An earth lug has to be bolted to a transformer's laminated core so that the core itself is earthed. The core offers a bare 7.8 mm hole, square to its front face, through 66 mm of 0.5 mm sheets that are coated on their faces and would be pulled apart by a bolt's tension. On the front come a toothed washer, 11 mm across and 0.7 mm thick, a lug 1.5 mm thick and an M6 bolt with 12 mm under its head; a bolt right through the core isn't allowed, as it would form a shorted turn. The joint must stay tight and conduct for years in damp air. One goes into each of 8,000 transformers a year.

The thread can't be cut in the sheets, so I press in a steel bush. Its shank is knurled to 7.9 mm, 0.1 mm over the hole, and bites the sheets' bare edges, where there is no coating. It goes 14 mm deep, through about 28 sheets, and a 0.3 mm chamfer starts it straight.

A flange, 11 mm across and 1.5 mm thick, lies on the core's face. Washer and lug are clamped against it, so the bolt's tension runs from thread to flange within the bush and never pulls on a lamination. The flange is as wide as the toothed washer, and all the teeth bear on it.

After lug and washer, 9.8 mm of the bolt is left for the M6 thread, more than one and a half diameters. Outside the thread, 0.95 mm of wall remains, so I use bolt steel and temper it. Flange and bore are cold headed, then the shank is knurled, the bore tapped and the bush zinc plated.

The part in FreeCAD (millimetres):

```python
"""Earth bush."""

import FreeCAD as App
import Part
from FreeCAD import Vector

CORE_HOLE = 7.8
BOLT_D = 6
WASHER_D = 11
BUSH_D, BUSH_L, BUSH_T, BUSH_LEAD = CORE_HOLE + 0.1, 14, 1.5, 0.3  # knurled, in the bare corner hole

# the lug is clamped on its flange, so the bolt's force passes through no lamination
bush = Part.makeCylinder(BUSH_D / 2, BUSH_L, Vector(0, 0, -BUSH_L))
lead_edges = [e for e in bush.Edges if abs(e.CenterOfMass.z + BUSH_L) < 1e-4]
bush = bush.makeChamfer(BUSH_LEAD, lead_edges)
bush = bush.fuse(Part.makeCylinder(WASHER_D / 2, BUSH_T))
bush = bush.cut(Part.makeCylinder(BOLT_D / 2, 2 * BUSH_L, Vector(0, 0, -BUSH_L)))

result = bush.removeSplitter()
Part.show(result)
```
